Wanted: the hollow shaft of a robot joint's motor. Positions run from its gear end.

- 0 to 5: ball bearing, bore 15.
- 5.5 to 13: the gear's wave generator, bore 17. Its thin cam mustn't be swollen by the fit.
- 36.9 to 40.9: rubber seal for a 19 shaft.
- 46.4 to 64.4: motor rotor, bore 33, bonded.
- 71.4 to 76.4: second ball bearing, bore 15.
- 78.7 to 83.7: brake stack, bore 15, pressed toward the gear with 165 N. Two of its washers have inward tabs 2.8 wide that must turn with the shaft.
- 83.7 to 86.9: encoder ring, thread M14 x 0.5, which closes the stack and comes off for service.
- A tube of 10.2, which turns only with the joint's slow output, runs through the middle and mustn't be touched.
- 0.9 N m at peak, 3,030 rpm.
- 3,000 a year.

Torque hardly matters here: 0.9 N m makes about 2 MPa even in the 15 mm ends. What matters is that bearings, cam and seal run true, so I turn the shaft from 42CrMo4 and grind the seats in one holding.

The 11 mm bore clears the tube by 0.4 mm all round. From the gear end the diameters rise, 15, 17, 19, then a 36 mm collar, so each piece passes the seats before its own. The rotor comes from the other end and stops on the collar.

The cam seat is only 0.01 mm oversize, which drives the cam without a key and without swelling it.

Behind the second bearing, a circlip groove gives the brake stack its stop. A keyway 3 mm wide and 0.9 deep takes the washers' tabs and runs out through the end, so they slide on. The journal's last 0.7 mm tapers to 14.6 as a lead-in, and a relief groove lets the encoder ring screw up against the shoulder.

The model, in build123d:

```python
"""Motor shaft size 2. Its gear end, from which the brief counts, lies at z = -58.4; z runs toward the encoder ring."""

import math
from build123d import *

SHOULDER_OFFSET = 119.8
RATIO, EFFICIENCY = 101, 0.6  # flexspline held, ring gear driven; with the drag of the seals
BACK_EMF = 35  # volts of each motor at its joint's full speed
PRESS = 0.02
CAM_PRESS = 0.01  # m5 in the wave generator's JS5 bore
WALL = 2.5
SEAM_GAP = 0.3  # between a housing and the link that it turns
BAND_T = 2  # slide ring and flat ring together
SPIGOT_GROOVE_W, SPIGOT_GROOVE_H, SPIGOT_LAND = 1.3, 0.8, 0.7  # for a cord of 1
SEAL_W = 4
SHAFT_D, SHAFT_BORE, CAM_SEAT = 15, 11, 17
SHAFT_SEAL_D = 19
RING_SEAT = 14
RING_RUN_OUT = 1
RING_RELIEF = 13
JOURNAL_TIP, JOURNAL_LEAD = 14.6, 0.7  # leads rear bearing and clutch onto the shaft
KEYWAY_W, KEYWAY_H = 3, 0.9
BEARING_W = 5
TUBE_GRIP = 4.5
HUB_LIP = 1
END_PLATE_T = 7.5
WAVE_H = 0.9
CLUTCH_D, FRICTION_T, FRICTION = 24, 0.8, 0.2  # keyed bronze washers on both sides of the star
CLUTCH_H = 1.7
CLIP_T, CLIP_SLOT, CLIP_GROOVE = 1, 1.1, 14.3  # DIN 471
SHIM_T = 0.5  # picked from 0.2 to 0.8, until the slip torque measures within a tenth of slip_nm
STAR_T = 1.2
MOTOR_RING_T = 3.2
CLIP_TOP = 1.3
STAR_Z = CLIP_TOP + FRICTION_T
SHIM_Z = STAR_Z + STAR_T + FRICTION_T  # under the springs, so that the journal centres it and their troughs before the ring goes on
CLUTCH_Z = SHIM_Z + SHIM_T
MOTOR_RING_Z = CLUTCH_Z + CLUTCH_H


def joint_size(**sizes):
    """A joint's own frame: z runs from the output to the lid, x to the side port, and the two axes meet in the origin."""
    s = type("JointSize", (), sizes)
    s.r = s.d / 2
    s.rated = min(round(s.motor_nm * RATIO * EFFICIENCY, 1), s.gear_mean)
    s.motor_k = BACK_EMF / math.radians(s.speed * RATIO)
    s.amps = round(s.peak / (RATIO * EFFICIENCY * s.motor_k), 1)
    s.spring_n = round(1000 * s.slip_nm / (RATIO * FRICTION * (SHAFT_D + CLUTCH_D) / 2) / s.clutch_count)
    s.port_d = s.d - 0.4
    s.neck = s.d + 0.4 - 2 * BAND_T  # under the rings, which stand 0.2 proud
    s.spigot_end = -s.out - s.band / 2
    s.front = -s.out + s.band / 2 + SEAM_GAP
    s.web_z = s.front - 0.7
    s.ring_z = s.web_z + s.web
    s.hub_floor = s.ring_z - BEARING_W - WAVE_H
    s.tube_z = s.hub_floor - TUBE_GRIP
    s.hub_z = s.tube_z - HUB_LIP
    s.groove_d, s.groove_z = s.socket - 2 * SPIGOT_GROOVE_H, s.front - SEAM_GAP - SPIGOT_LAND - SPIGOT_GROOVE_W
    s.spigot_o_ring = s.socket - 2
    s.race_z = s.ring_z + s.ring_w
    s.brim_z = s.race_z + s.race_w
    s.wall_z = s.brim_z + s.brim
    s.seal_od = s.gear_od + 1
    s.journal = s.seal_od - 2 * SEAL_W
    s.floor_z = s.seat_z - s.motor_l - 2
    s.stack_z = s.seat_z - 1 - (s.motor_l + s.stack) / 2
    s.back = s.seat_z + END_PLATE_T
    s.plate_d = s.d - 2 * WALL - 1
    s.post_r = s.r - 7
    s.rim_low = s.rim - s.r * math.tan(math.radians(s.tilt))
    s.collar_d = s.d - 8
    s.lane_x = s.r - 5  # where the wires rise past the board
    s.lead_x = (s.gap_d + s.motor_d) / 4
    s.dowel_r = (s.socket + s.recess) / 4
    s.bridge_at = (s.r - 21, 4)
    s.plugs = {  # kind, x, y, angle
        "port power": ("Power plug", s.r - 13, -9, 90),
        "port bus": ("Signal plug", 2.5, s.r - 7.5, 0),
        "motor": ("Motor plug", s.r - 13, 6.5, 90),
        "centre power": ("Power plug", 0.5, 10.5 - s.r, 0),
        "centre bus": ("Signal plug", -11, 11 - s.r, 0),
        "encoder": ("Encoder plug", -19.5, -13.5, 0),
        "brake": ("Brake plug", 3.5, 16, 90),
    }
    return s


SIZE_2 = joint_size(  # base and shoulder
    name="size 2", d=86, out=65, port=SHOULDER_OFFSET - 65, band=10, top=56, rim=33, tilt=16, crown=9,
    socket=75, recess=63, seam_m=4, seam_l=10, seam_n=10, web=7, seat_z=11.5,
    gear=17, pitch_d=43.2, gear_od=80, gear_pcd=73, race=62, race_w=18, brim=3, ring_od=63, ring_w=6.5, ring_pcd=53,
    gear_m=3, gear_n=12, gear_screw=25, flange_screw=20, brim_o_ring=65, flange_o_ring=46,
    motor_d=60, stack=18, motor_l=27, gap_d=43, air=0.6, rotor_bore=33, slots=18, motor_nm=0.8,
    gear_mean=51, gear_peak=70, gear_stop=143, slip_nm=65, clutch_count=4,
    peak=56, speed=180,
)


def half_section(*corners):
    """A sketch to revolve about z. A corner is (diameter, z), (diameter, z, chamfer) or (diameter, z, 0, radius)."""
    with BuildSketch(Plane.XZ) as sketch:
        with BuildLine():
            Polyline([(c[0] / 2, c[1]) for c in corners], close=True)
        make_face()
        for d, z, *edge in corners:
            if edge:
                corner = sketch.vertices().sort_by_distance((d / 2, z, 0))[0]
                if edge[0]:
                    chamfer(corner, edge[0])
                else:
                    fillet(corner, edge[1])
    return sketch.sketch


def ring_section(bore, outside, z0, z1):
    return half_section((bore, z0), (outside, z0), (outside, z1), (bore, z1))


def clip_groove(s):
    return s.back + CLIP_TOP - CLIP_T, s.back + CLIP_TOP - CLIP_T + CLIP_SLOT


def ring_relief(s):
    return s.back + MOTOR_RING_Z, s.back + MOTOR_RING_Z + RING_RUN_OUT


def shaft_steps(s):
    """From the gear's end: diameter, and where it ends."""
    return [
        (SHAFT_D + PRESS / 2, s.ring_z),  # front bearing, k5
        (CAM_SEAT + CAM_PRESS, s.race_z + 1.5),  # wave generator
        (SHAFT_SEAL_D, s.floor_z + 1.5),  # seal
        (s.rotor_bore + 3, s.stack_z),
        (s.rotor_bore - 0.03, s.stack_z + s.stack),  # rotor, bonded
        (SHAFT_D + 1.5, s.back - 1 - BEARING_W),
        (SHAFT_D + PRESS / 2, s.back + MOTOR_RING_Z),  # rear bearing, k5, and brake
        (RING_SEAT, s.back + MOTOR_RING_Z + MOTOR_RING_T),  # M14 x 0.5
    ]


s = SIZE_2

corners, z = [], s.ring_z - BEARING_W
for k, (d, end) in enumerate(shaft_steps(s)):
    last = [(d, end - JOURNAL_LEAD), (JOURNAL_TIP, end)] if end == ring_relief(s)[0] else [(d, end)]
    corners += [(d, z, 0.3) if k < 3 else (d, z), *last]
    z = end
with BuildPart() as shaft:
    revolve(half_section((SHAFT_BORE, corners[0][1]), *corners[:-1], (*corners[-1], 0.3), (SHAFT_BORE, z)), Axis.Z)
    revolve(ring_section(CLIP_GROOVE, SHAFT_D + 1, *clip_groove(s)), Axis.Z, mode=Mode.SUBTRACT)
    revolve(ring_section(RING_RELIEF, SHAFT_D + 1, *ring_relief(s)), Axis.Z, mode=Mode.SUBTRACT)
    with BuildSketch(Plane.XZ.offset(KEYWAY_H - SHAFT_D / 2)):  # for the friction washers' tabs
        SlotCenterPoint((0, z), (0, s.back + CLIP_TOP), KEYWAY_W)
    extrude(amount=-2 * KEYWAY_H, mode=Mode.SUBTRACT)

result = shaft.part
```
